- Lowest tube of the jet stack in a diffusion pump. It leads oil vapour up from the boiler, feeds the lowest ring nozzle and carries the side ejector.
- Heights are from the top of the bell on which it stands.
- Bell: 1 mm aluminium sheet with a 32 mm hole.
- Ejector: shank 9.9 mm across and 5 mm long, shoulder 12 mm. Its axis is horizontal at 10.5 mm, towards the foreline.
- Next jet piece: sits on the tube's end at 113 mm and centres with a 32 mm bore, 3 mm deep. Below that its skirt is 39.2 mm inside, down to 12 mm under the seat. The nozzle throat between skirt and tube must be 1.6 mm.
- Nothing before this throat may throttle the vapour.
- Load: 14 N from a spring, plus the pieces above.
- Vapour at 3 mbar and 250 °C, which shouldn't condense in the stack.
- 400 a year.

The throat decides the outside: 39.2 − 2 × 1.6 = 36 mm. Tube of 36 × 4 mm in 6061 has that size already, so only its ends are turned. The aluminium also carries heat up the stack, 167 × 402×10⁻⁶ / 0.115 = 0.58 W/K, about ten times what stainless steel would. That helps to keep vapour from condensing on the way.

At the top, the last 10 mm are turned down to 31.9 mm. This neck centres the next piece with 0.1 mm of play and leaves a 3.65 mm wide ring chamber inside the skirt. Fourteen 5 mm holes open into the chamber. Together they have 275 mm², against 189 mm² in the throat, so the throat sets the flow.

The 4 mm wall gives the ejector's shank a long enough seat in its 10 mm cross hole to hold it square for welding. At the foot, a 31.8 mm spigot, 2 mm long, centres the tube in the bell.

CAD program (CadQuery, mm):

```python
"""Lower jet."""

import cadquery as cq

EDGE = 0.5  # chamfer of turned rims
SLIP = 0.1  # play of turned spigots
FLOOR_Z = 38
FLOOR_RIM = 4
STUB_Z = 102.5
LOWER_D = 36
LOWER_NECK = 32
LOWER_BORE = 28
LOWER_TOP = 205
LOWER_PORTS = 14
NECK_H = 10
VAPOUR_PORT = 5
PORT_DROP = 6.5
BASE_H = 50
BASE_HOLE = 32
TUBE_SPIGOT = 2
EJECTOR_SEAT = 10
LOWER_FOOT = [(BASE_HOLE / 2 - SLIP, -TUBE_SPIGOT), (BASE_HOLE / 2 - SLIP, 0), (LOWER_D / 2, 0)]
BASE_Z = FLOOR_Z + FLOOR_RIM
BASE_TOP = BASE_Z + BASE_H


def neck(d, neck_d, top):
    r = (neck_d - SLIP) / 2
    return [(r - EDGE, top), (r, top - EDGE), (r, top - NECK_H), (d / 2, top - NECK_H)]


top, r = LOWER_TOP - BASE_TOP, LOWER_BORE / 2
p = (
    cq.Workplane("XZ")
    .polyline([(r, -TUBE_SPIGOT), (r, top), *neck(LOWER_D, LOWER_NECK, top), *LOWER_FOOT[::-1]])
    .close()
    .revolve(360, (0, 0), (0, 1))
)

vapour_port = (
    cq.Workplane("YZ", origin=(r - 1, 0, top - PORT_DROP))
    .circle(VAPOUR_PORT / 2)
    .extrude(LOWER_D / 2 - r + 1)
)
for i in range(LOWER_PORTS):
    p = p.cut(vapour_port.rotate((0, 0, 0), (0, 0, 1), 360 * i / LOWER_PORTS))

ejector_seat = (
    cq.Workplane("YZ", origin=(0, 0, STUB_Z - BASE_TOP))
    .circle(EJECTOR_SEAT / 2)
    .extrude(LOWER_D)
)
result = p.cut(ejector_seat)
```
